The fixed part of a gravity spigot carries liquid from a vessel into a turning plug and down to a spout. Datum: where the horizontal inlet axis meets the vertical plug axis.

- Vessel: flat face at 52 mm, hole 18.5 mm. A sealing ring, 2 mm thick when squeezed, lies on the face.
- A nut of 23.2 mm bore turns on the inlet from 26 mm. Its shoulder at 44 mm pulls through a 3 mm horseshoe ring (bore 19.2 mm, gap 15.9 mm) with 350 N.
- Plug: spool 18.7 mm from −9 to 9 mm, with soft cords standing out to 19.6 mm: rings at ±7 mm, joined by two upright bars, one under the lug and one opposite. The lug's bar crosses the inlet's port at each turn. Its stem tapers from 20.5 mm at 12 mm to 23.2 mm at 28 mm. Barbs reach 22.5 mm diameter at 15 mm.
- The plug's 5 mm lug, underside at 28.5 mm, reaches 16.5 mm and swings 45° each side of the inlet; 155 N at each end.
- Below: 5/8 in tubing, or a 1-in-10 shank, 13.4 mm at the mouth.
- 3 L/min at 0.19 m head; 121 °C steam. 20,000 yearly.

Polypropylene, injection moulded with side cores, suits the steam and the shape. The barrel's outside tapers with its guide, so the wall round the guide is moulded an even 3.25 mm.

The seat is 19 mm with half a degree of draft, which squeezes the cords by 0.3 mm and hardly lifts the plug. One core forms it, so no seam crosses it. The port is 8 mm, for about 3.5 L/min. A ramp 1.2 mm wide and 0.25 mm deep round it eases the cord over the edge.

A groove with a square upper ledge holds the barbs. It is cut after moulding, so the core draws straight. Two stops on the rim are cut back to the ends of the lug's swing.

The 15.6 mm inlet lets the horseshoe slip on sideways. Two 22.9 mm rings guide the nut, a 3 mm collar takes the pull, and an 18.2 mm nose centres the joint. The spout is 16.5 mm with a 17.2 mm bead for tubing, and its bore is a 1-in-10 socket.

The model, in FreeCAD:

```python
"""Spigot housing."""

import FreeCAD as App
import Part
from FreeCAD import Vector
from math import cos, radians, sin, sqrt, tan

DRAFT = 1  # degrees
PLAY = 0.3  # between mouldings that turn in each other
BOSS_END = -100
BOSS_HOLE = 18.5
SPIGOT_Y = -152
BARREL_D, BARREL_TOP, BARREL_FOOT, BARREL_CHAMFER, TAPER = 30, 28, -10, 3, 1 / 6
GUIDE_D, GUIDE_FOOT = 23.5, 12  # the plug's guide starts at the rim and has the barrel's taper
SEAT_D, SEAT_TOP, SEAT_FOOT, THROAT_Z = 19, 9, -9.2, -12.2  # the seat is straight but for its draft, so the seal doesn't lift the plug
CATCH_Z, CATCH_DEEP = 15.5, 0.65  # a groove in the guide takes the plug's barbs; it is cut, not stripped off the core
SPOUT_D, SPOUT_BEAD_D, SPOUT_END = 16.5, 17.5, -25.5  # for tubing of 5/8 in bore
SPOUT_BORE, SPOUT_TAPER = 13.4, 0.1  # the adapter wedges in this 1 in 10 socket
INLET_D, COLLAR_D = 15.6, 22.9
PORT_D, INLET_BORE, NOSE, COLLAR_T = 8, 12, 12, 3
EASE_W, EASE_DEEP = 1.2, 0.25  # a ramp round the port sinks its edge, and eases the plug's seal over it
NOSE_D = BOSS_HOLE - PLAY
STOP_X, STOP_Y, STOP_W, STOP_UNDER, STOP_HIGH = 16.5, 7.5, 6, 4, 3
SEAL_T = 2.5
SEAL_SQUEEZE = 0.5
SEAL_Y = BOSS_END - SPIGOT_Y - SEAL_T + SEAL_SQUEEZE
SWING, SHUT = 90, 225  # degrees: the lever's travel, and its bearing when shut
HEAD_D = 23.8
LUG_W = 5
RING_Z = 7
NUT_Y = -126
SPLIT_T = 3
SPLIT_Y = SEAL_Y - COLLAR_T - SPLIT_T


def lean(length, angle=DRAFT):
    return length * tan(radians(angle))


def arc_radius(wide, high):
    return (wide**2 / 4 + high**2) / (2 * high)


def guide(z):
    """Radius of the plug's guide at height z."""
    return (GUIDE_D - (BARREL_TOP - z) * TAPER) / 2


def seat(z):
    """Radius of the plug's seat at height z."""
    return SEAT_D / 2 + lean(z, DRAFT / 2)


def spout(z):
    """Radius of the spout's bore at height z."""
    return (SPOUT_BORE - (z - SPOUT_END) * SPOUT_TAPER) / 2


def turned(points):
    """Solid of revolution about Z from (radius, z) points."""
    outline = [Vector(r, 0, z) for r, z in points]
    face = Part.Face(Part.makePolygon(outline + outline[:1]))
    return face.revolve(Vector(0, 0, 0), Vector(0, 0, 1), 360)


def round_corner(before, corner, after, radius):
    """Start, middle and end of the arc that rounds a corner."""
    u = (before - corner).normalize()
    v = (after - corner).normalize()
    half = u.getAngle(v) / 2
    run = radius / tan(half)
    middle = corner + (u + v).normalize() * (radius / sin(half) - radius)
    return corner + u * run, middle, corner + v * run


def stop_outline(x):
    """Rounded outline of the stops at x, drawn in by their draft."""
    r = 1 - lean(abs(x), DRAFT / 2)
    mid_z = BARREL_TOP + (STOP_HIGH - STOP_UNDER) / 2
    dy, dz = STOP_W / 2 - 1, (STOP_HIGH + STOP_UNDER) / 2 - 1
    points = []
    for i, (sy, sz) in enumerate(((1, 1), (-1, 1), (-1, -1), (1, -1))):
        for turn in (0, 45, 90):
            a = radians(90 * i + turn)
            points.append(Vector(x, STOP_Y + sy * dy + r * cos(a), mid_z + sz * dz + r * sin(a)))
    edges = []
    for i in range(0, 12, 3):
        edges.append(Part.Arc(*points[i:i + 3]).toShape())
        edges.append(Part.makeLine(points[i + 2], points[(i + 3) % 12]))
    return Part.Wire(edges)


def make_housing_bores():
    """Guide and seat, spout, and inlet."""
    throat = spout(THROAT_Z), THROAT_Z
    straight = [(seat(z), z) for z in (SEAT_FOOT, SEAT_TOP)]
    taper = [(guide(z), z) for z in (GUIDE_FOOT, BARREL_TOP - 0.5)]
    seat_bore = turned([(0, THROAT_Z), throat, *straight, *taper, (GUIDE_D / 2 + 0.4, BARREL_TOP), (0, BARREL_TOP)])

    # the ramp round the port is the rim of a shallow, barrel-shaped dish
    reach = PORT_D / 2 + EASE_W
    deep = EASE_DEEP / (1 - (PORT_D / 2 / reach) ** 2)
    floor = SEAT_D / 2 + deep
    across = arc_radius(2 * reach, floor - sqrt((SEAT_D / 2) ** 2 - reach**2))
    bulge = arc_radius(2 * reach, deep)
    end_y = floor - bulge + sqrt(bulge**2 - RING_Z**2)
    axis_y = floor - across
    low, high = Vector(0, end_y, -RING_Z), Vector(0, end_y, RING_Z)
    dish_outline = Part.Wire([
        Part.Arc(low, Vector(0, floor, 0), high).toShape(),
        Part.makePolygon([high, Vector(0, axis_y, RING_Z), Vector(0, axis_y, -RING_Z), low]),
    ])
    dish = Part.Face(dish_outline).revolve(Vector(0, axis_y, 0), Vector(0, 0, 1), 360)

    mouth = (SPOUT_BORE / 2 + 0.3, SPOUT_END), (spout(SPOUT_END + 0.5), SPOUT_END + 0.5)
    spout_bore = turned([(0, SPOUT_END), *mouth, throat, (0, THROAT_Z)])

    inlet_bore = Part.makeCone(
        PORT_D / 2 - 0.15, INLET_BORE / 2, SEAL_Y + NOSE - SEAT_D / 4, Vector(0, SEAT_D / 4, 0), Vector(0, 1, 0)
    )
    return [seat_bore, dish, spout_bore, inlet_bore]


def make_housing_blank():
    """As it is moulded."""
    foot_r = (BARREL_D - (BARREL_TOP - BARREL_FOOT) * TAPER) / 2
    spout_r, tube_r, ring_r = SPOUT_D / 2, INLET_D / 2, COLLAR_D / 2
    front, slope, nose_r = NUT_Y - SPIGOT_Y, lean(ring_r - tube_r, DRAFT / 2), NOSE_D / 2

    # barrel and beaded spout
    bottom, top = Vector(0, 0, SPOUT_END), Vector(0, 0, BARREL_TOP)
    lip = Vector(spout_r - 0.5, 0, SPOUT_END)
    neck = Vector(spout_r, 0, SPOUT_END + 5)
    foot = Vector(foot_r, 0, BARREL_FOOT)
    bead = round_corner(lip, Vector(SPOUT_BEAD_D / 2, 0, SPOUT_END + 2.5), neck, 4)
    rim = round_corner(foot, Vector(BARREL_D / 2, 0, BARREL_TOP), top, 0.8)
    half = Part.Wire([
        Part.makePolygon([bottom, lip, bead[0]]),
        Part.Arc(*bead).toShape(),
        Part.makePolygon([bead[2], neck, Vector(spout_r, 0, BARREL_FOOT - BARREL_CHAMFER), foot, rim[0]]),
        Part.Arc(*rim).toShape(),
        Part.makePolygon([rim[2], top, bottom]),
    ])
    barrel = Part.Face(half).revolve(Vector(0, 0, 0), Vector(0, 0, 1), 360)

    # inlet: two rings guide the nut; the split ring lies between the second and the collar; then the nose
    outline = [(0, 0), (tube_r, 0)]
    for y in (front, SPLIT_Y - PLAY / 2 - COLLAR_T):
        outline += [(tube_r, y - slope), (ring_r, y), (ring_r, y + COLLAR_T), (tube_r, y + COLLAR_T + slope)]
    outline += [(tube_r, SEAL_Y - COLLAR_T - slope), (ring_r, SEAL_Y - COLLAR_T), (ring_r, SEAL_Y)]
    outline += [(nose_r, SEAL_Y), (nose_r - 0.05, SEAL_Y + NOSE - 1.5), (nose_r - 0.7, SEAL_Y + NOSE)]
    outline += [(0, SEAL_Y + NOSE), (0, 0)]
    inlet = Part.Face(Part.makePolygon([Vector(x, y, 0) for x, y in outline]))
    inlet = inlet.revolve(Vector(0, 0, 0), Vector(0, 1, 0), 360)
    housing = barrel.fuse(inlet).removeSplitter()
    joint = [e for e in housing.Edges if e.BoundBox.YMin > 1 and e.BoundBox.YMax < BARREL_D / 2]
    housing = housing.makeFillet(1.2, joint)

    # two stops, cut back to the ends of the lug's swing
    stops = Part.makeLoft([stop_outline(x) for x in (-STOP_X, 0, STOP_X)], True, True)
    housing = housing.fuse(stops).removeSplitter()
    head = Part.makeCylinder(HEAD_D / 2 + PLAY, 2 * STOP_HIGH, Vector(0, 0, BARREL_TOP))
    swing = Part.makeBox(BARREL_D, BARREL_D, 2 * STOP_HIGH)
    swing.Placement = App.Placement(
        Vector(0, -LUG_W / 2 / sin(radians(SWING / 2)), BARREL_TOP), App.Rotation(Vector(0, 0, 1), SHUT - 180)
    )
    housing = housing.cut(head.fuse(swing)).removeSplitter()
    return housing.cut(make_housing_bores()).removeSplitter()


catch = Part.makeCylinder(guide(CATCH_Z) + CATCH_DEEP, CATCH_Z - GUIDE_FOOT, Vector(0, 0, GUIDE_FOOT))
result = make_housing_blank().cut(catch).removeSplitter()
Part.show(result)
```
